- The moving piece of a swivel stop: a dog on the robot's turret pushes it along until it meets a crush cup.
- It runs on a flat deck, the datum for heights, in a tunnel 60 wide and 20 high under ledges that leave a slot 48 mm wide. The guide's top is at 71 mm and its length 220 mm.
- Cup faces stand 52 mm from the guide's middle on both sides, on an axis 53 mm up. The slider needs 37 mm of travel each way.
- The dog is 36 mm across and reaches from 98 mm, the turret's underside, down to 74 mm.
- The blow is 75 kN, rare, at full speed.
- Some grease and paint dust; 800 needed yearly.

Cup faces at 52 mm and 37 mm of travel leave a horn 30 mm thick. It is 47 mm wide in the 48 mm slot and 94 high, so the dog overlaps it by 20 mm and the turret clears it by 4.

Dog and cup push at different heights, about 84 and 53 mm. The horn is bent with 75 kN × 31 mm = 2.3 kN m. Its section modulus is 47 × 30² / 6 = 7,050 mm³, or about 6,900 with its rounded corners, so it sees 340 MPa. That is too close to the yield of plain carbon steel, so I take quenched and tempered 42CrMo4.

The same couple tries to tip the slider. A foot 100 mm long, under the ledges, spreads it to little more than 23 kN at the ends and keeps the piece from cocking. With 0.4 mm of side play and 0.2 mm in height it slides freely. Foot and horn are milled from one bar.

CAD program (CadQuery, mm):

```python
"""Stop slider."""

import cadquery as cq

TUNNEL = (60, 20)
CRADLE_WINDOW = 48
SLIDER_PLAY = 0.2
SLIDER_FOOT, SLIDER_HORN = (100, TUNNEL[0] - 2 * SLIDER_PLAY, TUNNEL[1] - SLIDER_PLAY), (30, CRADLE_WINDOW - 1, 94)


def block(size):
    return cq.Workplane("XY").box(*size, centered=(True, True, False)).edges("|Z").fillet(4)


slider = block(SLIDER_FOOT).union(block(SLIDER_HORN))

result = slider
```
